- Guides and anchors the wires where they leave a robot joint's hollow middle, on the turning side, so that twist doesn't pull on the plugs.
- Datum: the output's recessed face, z = 0; all wires but the thinnest leave toward +z.
- Bore Ø12, 9 mm deep, then Ø13.6, and Ø12 again from z −16.7 in three joints and z −17.7 in one. A keyway at 180° is 2.5 wide, 2 deep, and reaches 7.5 mm from the axis, with a full round end. A metal tube of the same Ø12 bore starts at z −21.5 in three joints and z −24.5 in one; the edges between must not chafe the wires.
- Wires: two of up to 2.1 mm, one of 3 mm, one of 1.6 mm. They already run through the joint, with plugs on, when this part is fitted. The 1.6 mm wire is bonded to the face at 0°, and turns down into the bore there.
- The other three wires are held by a 2.5 mm cable tie; no screws.
- Three of the four joints twist the wires by up to 175° each way; the last has a slip ring.
- 600 a year, without tooling.

The plugs are already on, so the part can't be a closed ring. It is a sleeve with a 4 mm gap along its whole length, which passes the wires one at a time; the thickest is 3 mm. The gap also lets it spring inward as it is pushed home.

PA12, sintered and left unpainted, springs well and needs no tooling.

The sleeve is Ø11.7 with a 1 mm wall and reaches down to z −21. That covers the steps in the bore, except across the gap, and ends 0.5 mm before the tube in three joints, 3.5 mm in the fourth. Every wire is thinner than the gap, so it can lie in it and chafe on the bare edges. So before the part is fitted, a strip of 0.05 mm polyimide film, 10 mm wide, is stuck into the bore at 0°, behind the 1.6 mm wire, from z −1 to −21. It then covers the edges behind the gap, and leaves the gap open for that wire as the sleeve is pushed home.

Two barbs reach 0.45 mm behind the 9 mm land, to hold it in. They catch at z −9.3, 0.3 mm below the land: sintering can be out by about 0.2 mm, so with only 0.1 mm some parts would not snap in. A Ø16.3 flange stops it on the face, and a key 2.2 wide keeps it from turning with the wires' twist. Square, the key's two outer corners would touch the keyway's round end; a 0.4 mm chamfer gives them 0.13 mm of play there.

Above the flange stands a saddle, a 110° arc opposite the gap. The three wires that leave toward +z are tied to it, and a lip at its top keeps the tie from slipping off.

The model, in CadQuery:

```python
"""Spout 12. The harness's anchor on the turning side, which lines the output's bore nearly as far as the metal tube; z = 0 is the output's recessed face. Its gap passes the wires one by one and lets it spring in;
two barbs keep it there, a key keeps it from turning, and the wires that leave toward +z are tied into its saddle."""

import math
import cadquery as cq

HUB_PILOT = 3
TUBE_SEAT = 10
SENSOR_GAP = 1.5
SENSOR_RECESS = 1
SPOUT_BORE, SPOUT_D, SPOUT_H, SPOUT_FLANGE, SPOUT_WALL, SPOUT_PLAY, SPOUT_GAP, SADDLE_ANGLE = 8.4, 11, 6.5, 1.5, 1, 0.15, 4, 110
SPOUT_LAND, SPOUT_BARB, SPOUT_BARB_W, KEYWAY_W, KEYWAY_OUT, KEYWAY_DEPTH = 9, 0.6, 3.6, 2.5, 1.5, 2  # its barbs catch behind a land in the output's bore, and its key lies in a keyway there

shoulder, roller_w, clamp_t, sensor_t, tube_bore = 5, 10, 5, 8, 12


def broken(points, size=0.3):
    """A half section (r, z) with its outside corners chamfered."""
    corners = [cq.Vector(*p) for p in points]
    sense = sum(a.cross(b).z for a, b in zip(corners, corners[1:] + corners[:1]))
    out = []
    for k, p in enumerate(corners):
        back, on = corners[k - 1] - p, corners[(k + 1) % len(corners)] - p
        square = abs(back.normalized().dot(on.normalized())) < 0.3
        if size and square and on.cross(back).z * sense > 0 and min(back.Length, on.Length) > size + 0.35:
            out += [p + back.normalized() * size, p + on.normalized() * size]
        else:
            out.append(p)
    return [(round(p.x, 4), round(p.y, 4)) for p in out]


def half(points, size=0.3):
    """The outline that is revolved about z."""
    return cq.Workplane("XZ").polyline(broken(points, size)).close()


r, bore, saddle = tube_bore / 2 - SPOUT_PLAY, SPOUT_BORE / 2, SPOUT_D / 2
catch = -SPOUT_LAND - 0.3  # sintering can be out by 0.2
output_height = shoulder + roller_w + clamp_t + SENSOR_GAP + sensor_t  # above the cup
low, rim = TUBE_SEAT - HUB_PILOT + 0.5 - output_height + SENSOR_RECESS, r + KEYWAY_OUT + 0.8

spout = half([(r - SPOUT_WALL, low), (r, low), (r, 0), (rim, 0), (rim, SPOUT_FLANGE), (bore, SPOUT_FLANGE), (bore, 0.5), (r - SPOUT_WALL, -0.5)]).revolve(360, (0, 0, 0), (0, 1, 0))

sweep = math.degrees(SPOUT_BARB_W / r)
barb = half([(r - 0.5, catch - 2), (r - 0.1, catch - 2), (r + SPOUT_BARB, catch - 0.3), (r + SPOUT_BARB, catch), (r - 0.5, catch)], 0).revolve(sweep, (0, 0, 0), (0, 1, 0))
for angle in (90, 270):
    spout = spout.union(barb.rotate((0, 0, 0), (0, 0, 1), angle - sweep / 2))

key = (
    cq.Workplane("XY")
    .center(0.5 - r - KEYWAY_OUT / 2, 0)
    .rect(KEYWAY_OUT, KEYWAY_W - 2 * SPOUT_PLAY)
    .extrude(0.3 - KEYWAY_DEPTH)
    .edges("|Z and <X")
    .chamfer(0.4)  # clears the keyway's round end
)

tongue = (
    half([(bore, 1), (saddle, 1), (saddle, SPOUT_H - 1.2), (saddle + 0.8, SPOUT_H - 1.2), (saddle + 0.8, SPOUT_H), (bore, SPOUT_H)])
    .revolve(SADDLE_ANGLE, (0, 0, 0), (0, 1, 0))
    .rotate((0, 0, 0), (0, 0, 1), 180 - SADDLE_ANGLE / 2)
)

# Film in the output's bore covers the edges behind this gap
gap = cq.Workplane("XY").box(tube_bore, SPOUT_GAP, -3 * low, centered=(False, True, True))

result = spout.union(key).union(tongue).cut(gap)
```
